Lower half of a slide-in drone battery. Datum: middle of the pack's front edge, at its underside; y points aft, z up, mm.

- Cell: 26 wide, 50 long, 8.5 high, starting at y 5.7; its protection strip lies ahead of it to y 2.1, x 2 to 12.
- Power socket: centred at x −9.6, z 5.5, body 6.4 × 3.4, facing forward. Grooves in its sides, 1.3 long and centred at y 0.6, leave a waist of 5.4. Plugging in pushes on it.
- Lid: 28.6 × 57, underside at z 10.7, to be joined for good. Tongues hang 0.6 below it, with outer faces at x ±13.25 and 1.05 from each end. One more, 5.3 wide, reaches down the front wall's slot to z 7.25 and keeps the socket from rising.
- Bay: 28.7 between its rails, with a low sill at the mouth.
- In a fall the 25 g cell presses with 25 N.
- 50,000 a year.

Width is tight: 28.7 mm between the rails and a 26 mm cell leave little over 1 mm a side. I use 1 mm walls and a 1 mm floor, in ABS, which welds well to a lid of the same plastic. The room inside is 26.3 × 54.7 mm at the floor and widens slightly upward for draft, so the cell drops in and the lid's tongues just enter at the rim.

The walls alone don't hold the cell back from the front: lying loose, it slides about 1 mm in a nose-first fall, and its protection strip takes the 25 N against the front wall, beside the socket's live joints. So I stick the cell to the floor with double-sided acrylic tape, 20 × 40 mm and 0.15 mm thick, before the lid goes on. 25 N on 800 mm² is 0.03 MPa in shear, which such tape bears easily. The tape lifts the cell's top to z 9.65, still 0.45 mm below the lid's tongues. It grips at first touch, so the cell is lowered along the back wall, which keeps the strip about 1 mm clear of the front one.

The front wall has a slot, 5.5 mm wide and open at the top. The socket's grooves slide down over its edges until the body rests at z 3.8, and the wall takes the push of the plug. No screw or clip is needed.

The lower front edge has a 0.7 mm chamfer to climb the sill, and the upright corners have a 1.5 mm radius. The mould opens straight up from the rim; its core forms the slot too.

The part in build123d (millimetres):

```python
"""Battery tray."""

import math
from build123d import *

DRAFT = 0.75
PACK_L = 57
PACK_W = 28.6
PACK_H = 11.8
PACK_WALL = 1
PACK_CORNER = 1.5
PACK_LEAD = 0.7
LID_T = 1.1
POWER_X = -9.6
POWER_Z = 5.5
POWER_H = 3.4
WAIST_W = 5.4


def tan(degrees):
    return math.tan(math.radians(degrees))


def fin(xs, ys, tip, root, draft=DRAFT):
    """A rib or block along z: xs by ys at its tip, widening to its root."""
    (x0, x1), (y0, y1) = sorted(xs), sorted(ys)
    ends = [(tip, 0), (root, abs(root - tip) * tan(draft))]
    return Solid.make_loft([Wire.make_polygon([(x0 - g, y0 - g, z), (x1 + g, y0 - g, z), (x1 + g, y1 + g, z), (x0 - g, y1 + g, z)]) for z, g in ends], ruled=True)


def across(points, x0=-120, x1=120):
    """A side profile of (y, z) corners, drawn through from x0 to x1."""
    return Solid.extrude(Face(Wire.make_polygon([(x0, y, z) for y, z in points])), (x1 - x0, 0, 0))


def pack_room():
    """The cell is taped to its floor, as the walls alone let it slide forward."""
    return fin((-PACK_W / 2 + PACK_WALL + 0.15, PACK_W / 2 - PACK_WALL - 0.15), (PACK_WALL + 0.15, PACK_L - PACK_WALL - 0.15), PACK_WALL, PACK_H)


def socket_slot():
    """The battery's socket slides down it, and the lid's tongue shuts it."""
    half = WAIST_W / 2 + 0.05
    return fin((POWER_X - half, POWER_X + half), (-1, PACK_WALL + 1), POWER_Z - POWER_H / 2, PACK_H)


rim = PACK_H - LID_T
with BuildPart() as tray:
    add(fin((-PACK_W / 2 + 0.15, PACK_W / 2 - 0.15), (0.15, PACK_L - 0.15), 0, rim))
    fillet(tray.edges().filter_by(lambda e: abs(e.center().Z - rim / 2) < 1), PACK_CORNER)
    add(across([(-1, -1), (PACK_LEAD + 1.15, -1), (-1, PACK_LEAD + 1.15)]), mode=Mode.SUBTRACT)  # leads it over the bay's sill
    add([pack_room(), socket_slot()], mode=Mode.SUBTRACT)

result = tray.part
```
